The elbow casing of a welding robot joins a reducer on the elbow axis (y) to a forearm drive whose axis runs along x, 110 mm above it. The reducer's face is at y = -103, with a 94 mm pilot and fourteen M5 on a 125 circle, and its motor's adapter sits at y = -73 in an 80 mm bore, on five M5 on a 147 circle; the forearm's gear housing mates at x = 100 by eight M5 and two 4 mm pins at 80.5 mm radius, and its motor's 38 mm boss enters from x = 85, 76 mm from the forearm axis at 19° above level, and must slide 0.3 mm each way along that line. On that axis come a 47 × 7 mm seal and an M36x1.5 cable tube, an 8 kg wire feeder stands at z = 208 on four M8 (x = 35 and 85, y = -55 and 0), the peak torque is 430 N m, and 1,500 are made a year amid spatter. Four M5 hold the forearm motor's adapter at x = 85, 20 mm to each side of the boss's centre and 51 mm above and below it. The cable harness's clamp takes two M6, 20 mm apart about x = 28, z = 160 on the side at y = -89, a cable clip takes one M5 at y = 124 (x = 92.5, z = 88), and the reducer and the gear housing each need an M6 grease plug.

Two joints at right angles make this an L: a ring 160 mm across for the reducer, and a plate for the forearm drive, 15 mm thick where its motor sits, tied by a web and a gusset. The feeder's shelf grows from the top of the plate and the web.

The casing rides at the end of the upper arm, so I want it light, and A356 casts and machines well. Sand casting suits this number of large pieces. The mould parts at y = -80, and all walls fall away from there.

At 430 N m the fourteen reducer bolts share 430 / 0.0625 = 6.9 kN, or 490 N each. With a friction of 0.15 they need 3.3 kN of preload apiece.

The motor's boss gets a slot instead of a round bore: 38 mm wide, and 0.6 longer along the line of centres. So the gear mesh can be set while the motor stays true sideways. The seal and the tube's thread are cut about one axis.

CAD program (CadQuery, mm):

```python
"""Elbow casing."""

import math
import cadquery as cq

J4_Z = 110
DRAFT = 1.2
SLOPE = math.tan(math.radians(DRAFT))
STOCK = 2  # on the machined faces of castings
LEAD = 0.5  # lead-in chamfer
MESH_SET = 0.034  # the J4 motor is slid toward its gear at the tightest tooth, which leaves 0.025 of backlash
PITCH = {5: 0.8, 6: 1, 8: 1.25}
CLEAR = {5: 5.5}
CENTRE = ((0, 0),)
PORT_SIZE = 6
PORT_THREAD = 8
PORT_SEAT_D = 12


def polar(r, angle, about=(0, 0)):
    return about[0] + r * math.cos(math.radians(angle)), about[1] + r * math.sin(math.radians(angle))


def circle_of(d, count, start=0, about=(0, 0)):
    return [polar(d / 2, start + 360 * k / count, about) for k in range(count)]


def grid(us, vs):
    return [(u, v) for u in us for v in vs]


def both(v, about=0):
    return about - v, about + v


def about(centre, points):
    return [(centre[0] + u, centre[1] + v) for u, v in points]


def spread(points, count):
    """So many of the points, as evenly as they go."""
    return [points[round(k * len(points) / count)] for k in range(count)]


SIZE_32 = dict(pcd=125, bore=80, pilot=94, adapter_pcd=147, adapter_angles=(0, 72, 144, 216, 288))
CASE_BOLTS = 26
J3_CASE_BOLTS = 14
REDUCER_PILOT = 3
BOLT_GRIP = 23
MOUNT_T = 30  # casting between adapter and reducer
SEAL_W = 7
PIPE_SEAL_D = 47
PORT_LEVEL = 12  # of a main drive's grease inlet, from its reducer
J3_FACE = -103
CLAMP_HOLES = grid(both(10), [0])
CASING_PARTING, CASING_RING_D, CASING_SIDE = -80, 160, -89
CASING_BACK, CASING_FRONT, SHELF_Z = 85, 100, 208
SHELF_SCREWS = grid((35, 85), (-55, 0))
ELBOW_CLAMP_AT, ELBOW_CLAMP_TURN = (28, 160), 140
J3_INLET = (-75, -33, (J3_FACE + PORT_LEVEL, 15))  # for grease: its plug's seat, its inner end, its place
J4_MODULE = 1
J4_PINION = 14
J4_WHEEL = 138
J4_MOTOR_ANGLE = 19
J4_AT = (0, J4_Z)
J4_MOTOR_AT = polar(J4_MODULE * (J4_PINION + J4_WHEEL) / 2 - MESH_SET, J4_MOTOR_ANGLE, J4_AT)
J4_SLOT = [polar(u, J4_MOTOR_ANGLE, J4_MOTOR_AT) for u in both(0.3)]  # guides the adapter's boss along the line of centres
J4_ADAPTER_W = 92
J4_BOSS_D = 38
J4_ADAPTER_SCREWS = grid(both(20), both(51))
J4_R = 88.5
TUBE_THREAD = 36
TUBE_SEAT_D = 56
J4_BOLTS = [polar(80.5, a, J4_AT) for a in range(J4_MOTOR_ANGLE + 40, 360, 40)]
J4_DOWELS = [polar(80.5, a, J4_AT) for a in (119, 279)]
CASING_NEAR = J4_MOTOR_AT[0] + J4_ADAPTER_W / 2 + 2
CASING_EAR_AT, CASING_EAR_Y = (92.5, 88), 124
J4_OUTLET = (CASING_BACK - 2, CASING_FRONT, (-35, 150))


def across(axis, at):
    name, origin = {"x": ("YZ", (at, 0, 0)), "y": ("XZ", (0, at, 0)), "z": ("XY", (0, 0, at))}[axis]
    return cq.Workplane(name, origin=origin)


def outline(*corners):
    """A sketch through corners (u, v), or (u, v, radius) where they are rounded."""
    points = [c[:2] for c in corners]
    sketch = cq.Sketch().polygon(points + points[:1])
    for u, v, radius in (c for c in corners if len(c) == 3 and c[2]):
        sketch = sketch.vertices(cq.selectors.NearestToPointSelector((u, v, 0))).fillet(radius).reset()
    return sketch


def oblong(us, vs, radius=0):
    return outline((us[0], vs[0], radius), (us[1], vs[0], radius), (us[1], vs[1], radius), (us[0], vs[1], radius))


def belt(*wheels):
    """The sketch that a belt draws round circles (u, v, radius), given anticlockwise."""
    pairs = list(zip(wheels, wheels[1:] + wheels[:1]))
    normals = [math.degrees(math.atan2(b[1] - a[1], b[0] - a[0]) - math.acos((a[2] - b[2]) / math.dist(a[:2], b[:2]))) for a, b in pairs]
    sketch = cq.Sketch()
    for k, (a, b) in enumerate(pairs):
        sketch = sketch.arc(a[:2], a[2], normals[k - 1], (normals[k] - normals[k - 1]) % 360)
        sketch = sketch.segment(polar(a[2], normals[k], a), polar(b[2], normals[k], b))
    return sketch.assemble()


def pad(axis, sketch, start, end, draft=0):
    """Extrudes a sketch along an axis, narrowing by the draft."""
    length = start - end if axis == "y" else end - start
    return across(axis, start).placeSketch(sketch).extrude(length, taper=draft)


def turned(axis, profile, at=CENTRE):
    """Revolves a profile of (diameter, place on the axis) about an axis through each point."""
    sign = -1 if axis == "y" else 1
    points = [(d / 2, sign * place) for d, place in profile]
    solid = cq.Workplane("XZ").polyline(points).close().revolve(360, (0, 0, 0), (0, 1, 0)).val()
    return across(axis, 0).pushPoints(at).eachpoint(lambda loc: solid.moved(loc), True)


def hole(axis, d, mouth, floor, at=CENTRE, lead=0):
    rim = [(d + 2 * lead, mouth), (d, mouth + math.copysign(lead, floor - mouth))] if lead else [(d, mouth)]
    return turned(axis, [(0, mouth), *rim, (d, floor), (0, floor)], at)


def tapped(axis, size, mouth, end, at=CENTRE):
    """A blind thread, drilled three pitches deeper."""
    core, floor = round(size - PITCH[size], 1), end + math.copysign(3 * PITCH[size], end - mouth)
    return turned(axis, [(0, mouth), (size, mouth), (size, end), (core, end), (core, floor), (0, floor)], at)


def dowelled(axis, d, mouth, end, at=CENTRE):
    """A reamed blind hole, which ends in the drill's point."""
    way = math.copysign(1, end - mouth)
    return turned(axis, [(0, mouth), (d, mouth), (d, end), (d - 0.2, end + way * 0.5), (0, end + way * (0.3 * d + 0.45))], at)


def grease_port(face, end, at):
    """A spot face for the plug's collar, its thread, and the passage."""
    core = PORT_SIZE - PITCH[PORT_SIZE]
    skin, thread = face - 6, face + PORT_THREAD
    return turned("x", [(0, skin), (PORT_SEAT_D, skin), (PORT_SEAT_D, face), (PORT_SIZE, face), (PORT_SIZE, thread),
                        (core, thread), (core, end), (0, end)], [at])


def adapter_screws(reducer):
    return [polar(reducer["adapter_pcd"] / 2, a) for a in reducer["adapter_angles"]]


def drive_seat(casting, reducer, face, count):
    """Cuts what a casting has between a reducer on y = face and its motor's adapter beyond."""
    top, grip = face + MOUNT_T, face + BOLT_GRIP
    inner, outer = both(11, reducer["pcd"])
    return (
        casting
        .cut(hole("y", reducer["bore"], top, face, lead=1))
        .cut(hole("y", reducer["pilot"], face, face + REDUCER_PILOT + 0.5, lead=LEAD))
        .cut(turned("y", [(inner, grip), (outer, grip), (outer, top), (inner, top)]))  # channel for the bolt heads
        .cut(hole("y", CLEAR[5], grip, face, spread(circle_of(reducer["pcd"], CASE_BOLTS), count)))
        .cut(tapped("y", 5, top, top - 10, adapter_screws(reducer)))
    )


def elbow_casting():
    part, side, low, near = CASING_PARTING, CASING_SIDE - STOCK, J4_Z - J4_R, CASING_NEAR
    back, front, fall = CASING_BACK - 5.5, CASING_FRONT + 5.5, (near - part) * SLOPE
    wall = outline((side, low - 1, 8), (part, low - 2), (51, low + 1, 84), (80, 72, 8), (near, 74, 8), (near, 195, 8), (part, 201), (side, 200, 8))
    drafted = outline((back + 0.5, side), (front - 0.5, side), (front, part), (front - fall, near), (back + fall, near), (back, part))
    ear = oblong(both(6.5, CASING_EAR_AT[0]), both(12, CASING_EAR_AT[1]), 3)  # for a cable clip
    web = belt((0, 0, CASING_RING_D / 2 - 3), (88, 36, 10), (88, 190, 10), (25, 190, 10))
    ring = [(0, J3_FACE - STOCK), (CASING_RING_D - 1.5, J3_FACE - STOCK), (CASING_RING_D, part),
            (CASING_RING_D - 0.6, J3_FACE + MOUNT_T + STOCK), (0, J3_FACE + MOUNT_T + STOCK)]
    shelf = oblong((14, CASING_FRONT - 1), (SHELF_Z - 20, SHELF_Z + 4), 4)  # carries the feeder
    gusset = (
        across("y", part)
        .center(73, 68).rect(34, 12)
        .workplane(offset=part - 12)
        .center(13, 0).rect(4, 7)
        .loft(ruled=True)
    )
    return (
        pad("x", wall, 70, 115)
        .intersect(pad("z", drafted, 0, 220))
        .union(pad("y", ear, near - 8, CASING_EAR_Y, draft=2))
        .union(pad("y", web, part, side, draft=3))
        .union(pad("y", web, part, J3_FACE + MOUNT_T - 1, draft=3).faces(">Y").edges().fillet(2))
        .union(turned("y", ring))
        .union(pad("y", shelf, part, 18, draft=DRAFT))
        .union(pad("y", shelf, part, side, draft=3))
        .union(gusset)
    )


# machined faces
casing = (
    elbow_casting()
    .cut(pad("x", oblong(both(150), (0, 230)), CASING_FRONT, CASING_FRONT + 10))
    .cut(pad("x", oblong((J4_MOTOR_AT[0] - J4_ADAPTER_W / 2 - 2, 150), (0, 230)), CASING_BACK, CASING_BACK - 8))
    .cut(hole("x", TUBE_SEAT_D, CASING_BACK - 8, CASING_BACK, [J4_AT]))
    .cut(pad("z", oblong(both(150), both(150)), SHELF_Z, SHELF_Z + 10))
    .cut(pad("y", oblong((-100, 150), (110, 230)), CASING_SIDE, CASING_SIDE - 5))
    .cut(hole("y", CASING_RING_D + 1, J3_FACE + MOUNT_T + 5, J3_FACE + MOUNT_T))
    .cut(hole("y", CASING_RING_D + 1, J3_FACE - 5, J3_FACE))
)

casing = drive_seat(casing, SIZE_32, J3_FACE, J3_CASE_BOLTS)

# bores, screw holes and grease ports
adapter = about(J4_MOTOR_AT, J4_ADAPTER_SCREWS)
casing = (
    casing
    .cut(hole("x", PIPE_SEAL_D, CASING_FRONT, CASING_FRONT - SEAL_W, [J4_AT], lead=LEAD))
    .cut(hole("x", TUBE_THREAD, CASING_FRONT, CASING_BACK, [J4_AT]))
    .cut(hole("x", J4_BOSS_D, CASING_FRONT, CASING_BACK, J4_SLOT))
    .cut(tapped("x", 5, CASING_BACK, CASING_BACK + 9, adapter[:2]))
    .cut(hole("x", 5, CASING_FRONT, CASING_BACK, [J4_BOLTS[0], J4_BOLTS[-1], *adapter[2:]]))
    .cut(tapped("x", 5, CASING_FRONT, CASING_FRONT - 11.5, J4_BOLTS[1:-1]))
    .cut(dowelled("x", 4, CASING_FRONT, CASING_FRONT - 8, J4_DOWELS))
    .cut(hole("z", 8, SHELF_Z, SHELF_Z - 22, SHELF_SCREWS[:2]))
    .cut(tapped("z", 8, SHELF_Z, SHELF_Z - 17, SHELF_SCREWS[2:]))
    .cut(tapped("y", 6, CASING_SIDE, CASING_SIDE + 16, [polar(u, ELBOW_CLAMP_TURN, ELBOW_CLAMP_AT) for u, _ in CLAMP_HOLES]))
    .cut(tapped("y", 5, CASING_EAR_Y, CASING_EAR_Y - 10, [CASING_EAR_AT]))
    .cut(grease_port(*J3_INLET))
    .cut(grease_port(*J4_OUTLET))
)

result = casing
```
